**Floor plate for a saw stand**

- The stand is a welded box of 8 mm plate, 620 mm wide and 560 mm deep at its foot, centred on this part.
- A long arm overhangs to the front. With the saw fully forward, the floor plate carries 9 kN downwards and 6.5 kN·m tipping forwards, both about its centre.
- The floor is a concrete slab, up to 10 mm out of level. The arm must be set true to a conveyor before the stand is fixed for good, and the gap is then filled with grout.
- Fixings must be reachable with a spanner from outside the box.
- Wet floor with stone slurry.
- 12 a year.

Tipping decides the size. The plate is 820 × 740 mm, so its front edge is 370 mm from the centre. The weight takes 9 × 0.37 = 3.3 kN·m off the 6.5, and 3.2 kN·m is left for the rear anchors. They are 695 mm behind the front edge, so the pair pulls 4.6 kN. M24 anchors carry that easily, in 30 mm holes that forgive the drilling in concrete.

The anchors lie on a 730 × 650 mm rectangle, outside the box. Four M20 threads for levelling screws are 285 mm to the sides and 330 mm to front and rear. That is 50 mm clear of the box wall, with room for a spanner.

Until the grout has set, the plate stands on these screws and tips about the front pair. The weight then takes only 9 × 0.33 = 3.0 kN·m off the 6.5, and the rear anchors, 655 mm behind those screws, pull 5.4 kN as a pair. M24 carries that too, but the rear anchors must be set, with their nuts down on the plate, before the arm goes on. Without them the stand falls forward. During levelling, their nuts follow the plate and are never taken off.

The plate is 20 mm S235, which gives each levelling screw a full diameter of thread. It is laser cut with 20 mm corner radii.

The part in build123d (millimetres):

```python
"""Stand sole."""

from build123d import *

SIDES = (-1, 1)
CORNERS = [(a, b) for a in SIDES for b in SIDES]
RIGHT = (1, 0, 0)
BACK = (0, 1, 0)
UP = (0, 0, 1)
BELOW = (Align.CENTER, Align.CENTER, Align.MAX)


def at(x, y, z, way=UP, across=None):
    """A place whose Z points along way and whose X points along across."""
    return Plane((x, y, z), across or (BACK if way[0] else RIGHT), way).location


THICK = 20
SAW_X = -745
STAND_Y = (840, 1150)
STAND_HEEL = 1400
STAND_SOLE = (820, 740)
STAND_SOLE_AT = at(SAW_X, (STAND_Y[0] + STAND_HEEL) / 2, 0)
STAND_JACKS = [STAND_SOLE_AT * Pos(a * 285, b * 330, 0) for a, b in CORNERS]  # they level the arm to the belt before the sole is grouted


def outline(*points):
    """A polygon of (x, y) or (x, y, corner radius)."""
    flat = [p[:2] for p in points]
    area = sum(a[0] * b[1] - a[1] * b[0] for a, b in zip(flat, flat[1:] + flat[:1]))
    with BuildSketch() as sketch:
        Polygon(*(flat if area > 0 else flat[::-1]), align=None)
        for x, y, radius in (p for p in points if len(p) == 3):
            fillet(sketch.vertices().sort_by_distance((x, y, 0))[0], radius)
    return sketch.sketch


def span(x0, x1, y0, y1, radius=0):
    return outline(*[(x, y, radius) if radius else (x, y) for x, y in ((x0, y0), (x1, y0), (x1, y1), (x0, y1))])


def rect(w, h, radius=0):
    return span(-w / 2, w / 2, -h / 2, h / 2, radius)


def drill(place, pattern, d, depth=45, start=0):
    """Holes under a pattern of screw heads, in a piece that lies at place."""
    with Locations(*[place.inverse() * p * Pos(0, 0, -start) for p in pattern]):
        Cylinder(d / 2, depth, align=BELOW, mode=Mode.SUBTRACT)


def pierce(d, *points):
    """Holes right through, along Z."""
    with Locations(*(points or [(0, 0)])):
        Cylinder(d / 2, 2000, mode=Mode.SUBTRACT)


def grid(w, h, x=0, y=0):
    return [(x + a * w / 2, y + b * h / 2) for a, b in CORNERS]


with BuildPart() as sole:
    extrude(rect(*STAND_SOLE, 20), THICK)
    pierce(30, *grid(730, 650))  # M24 floor anchors
    drill(STAND_SOLE_AT, STAND_JACKS, 20, start=-THICK)

result = sole.part
```
